Four of these a year form the hollow middle of a rover's wheels, each turning round a fixed motor housing in sand and heat. Measured from the wheel's mid-plane, positive toward the chassis, it holds two bearings in spring rings of 81 mm outside, at -60 to -50 and 23 to 33 mm, and a ring gear of 84 mm from 38 to 60 mm, whose last 6 mm carry eight driving lugs, 6 mm wide and reaching a 45 mm radius; outside sits a rubber tyre, 120 mm wide with a 117.5 mm bore and four 6 mm keyways at 45° that reach a 62.5 mm radius. Covers are screwed to the ends, with eight screws on a 108 mm circle at the chassis side and four on a 94 mm circle outside, and the wheel bears 280 N and up to 15 N m.

The rim needs a 120 mm outside for the tyre's stretch but only about 90 mm round the bearings. Solid material between would be dead weight, and milling it out is slow for four pieces. Printed in PA12 powder, it becomes two shells joined by eight 2 mm webs, open at both ends so that the powder leaves.

The outer shell is 2 mm thick. The hub has 4.5 mm round the bearings and 2 mm between them. The seats are bored after printing to 80.94 mm, a light grip on the spring rings, which take up the nylon's growth in heat. The gear's seat is bored to 84 mm and centres it.

Eight slots of 6.4 mm take the lugs: 15 N m at 43.5 mm is 43 N each. Four keys, 2.5 mm high, drive the tyre. The cover screws bite into 9 mm bosses on the webs.

CAD program (CadQuery, mm):

```python
"""Rim."""

import cadquery as cq

LEAD_IN = 0.5  # chamfer on shaft ends and seats
PILOT = {2.9: 2.4, 3.5: 2.9}  # holes for tapping screws
TIGHT = 0.06  # of a ring on or in nylon; these seats are machined after printing
PRINT_PLAY = 0.4  # beside a printed or bent face
BEARINGS = {  # bore, outside, width, inner ring's outside
    "608": (8, 22, 7, 12.5), "688": (8, 16, 5, 10.6), "698": (8, 19, 6, 11.5), "6001": (12, 28, 8, 17.1), "6002": (15, 32, 9, 20.4),
    "6800": (10, 19, 5, 12.9), "6801": (12, 21, 5, 14.9), "6812": (60, 78, 10, 66.3), "6902": (15, 28, 7, 19.2), "6904": (20, 37, 9, 25.1)}
TYRE_W = 120
RIM_D, RIM_Z, RIM_KEY, RIM_WALL, RIM_HUB = 120, (-TYRE_W / 2, TYRE_W / 2), 6, 2, 90
WHEEL_BEARING_Z = (RIM_Z[0], 23)
WHEEL_SEAT = 81  # a tolerance ring keeps each bearing tight while the nylon grows with heat
DISC_SCREW_R = 54
COLLAR_SCREW_R = 47
STAR_Z = (38, 50)
RING_SEAT, RING_LUGS, RING_LUG = 84, 8, 6  # the rim's bore centres the ring gear, and the lugs drive the rim

foot = cq.Workplane("XY", origin=(0, 0, RIM_Z[0]))

rim = foot.circle(RIM_D / 2).extrude(TYRE_W)
keys = foot.polarArray(RIM_D / 2, 45, 360, 4).rect(5, RIM_KEY).extrude(TYRE_W)  # keys that drive the tyre
rim = rim.union(keys)

spokes = foot.polarArray(RIM_D / 2, 0, 360, 8).rect(40, RIM_WALL).extrude(TYRE_W)
pockets = foot.circle(RIM_D / 2 - RIM_WALL).circle(RIM_HUB / 2).extrude(TYRE_W).cut(spokes)
rim = rim.cut(pockets)

disc_screws = cq.Workplane("XY", origin=(0, 0, RIM_Z[1] - 14)).polarArray(DISC_SCREW_R, 0, 360, 8)
collar_screws = foot.polarArray(COLLAR_SCREW_R, 45, 360, 4)
rim = rim.union(disc_screws.circle(9 / 2).extrude(14))
rim = rim.union(collar_screws.circle(9 / 2).extrude(12))

_, outside, wide, _ = BEARINGS["6812"]
bore_r = (outside - 5) / 2
seat_r = (WHEEL_SEAT - TIGHT) / 2
ring_r = RING_SEAT / 2
ring_floor = STAR_Z[0] - 2
bore = (
    cq.Workplane("XZ")
    .polyline([
        (0, RIM_Z[0]),
        (seat_r + LEAD_IN, RIM_Z[0]),
        (seat_r, RIM_Z[0] + LEAD_IN),
        (seat_r, WHEEL_BEARING_Z[0] + wide),
        (bore_r, WHEEL_BEARING_Z[0] + wide),
        (bore_r, WHEEL_BEARING_Z[1]),
        (seat_r, WHEEL_BEARING_Z[1]),
        (seat_r, ring_floor - LEAD_IN),
        (seat_r + LEAD_IN, ring_floor),
        (ring_r, ring_floor),
        (ring_r, RIM_Z[1] - LEAD_IN),
        (ring_r + LEAD_IN, RIM_Z[1]),
        (0, RIM_Z[1]),
    ])
    .close()
    .revolve(360, (0, 0, 0), (0, 1, 0))
)
rim = rim.cut(bore)

# between the bearings
low, high = WHEEL_BEARING_Z[0] + wide + 2, WHEEL_BEARING_Z[1] - 2
inner, outer = outside / 2 - 3.5, RIM_HUB / 2 - RIM_WALL
relief = (
    cq.Workplane("XZ")
    .polyline([(inner, low), (outer, low + 3), (outer, high - 3), (inner, high)])
    .close()
    .revolve(360, (0, 0, 0), (0, 1, 0))
)
rim = rim.cut(relief)

ring_lugs = (
    cq.Workplane("XY", origin=(0, 0, RIM_Z[1] - RING_LUG - PRINT_PLAY))
    .polarArray(RING_SEAT / 2, 180 / RING_LUGS, 360, RING_LUGS)
    .rect(RIM_HUB - RING_SEAT + 4 * PRINT_PLAY, RING_LUG + PRINT_PLAY)
    .extrude(RING_LUG + PRINT_PLAY)
)
rim = rim.cut(ring_lugs)

rim = rim.cut(disc_screws.circle(PILOT[3.5] / 2).extrude(14))
rim = rim.cut(collar_screws.circle(PILOT[3.5] / 2).extrude(12))

result = rim
```
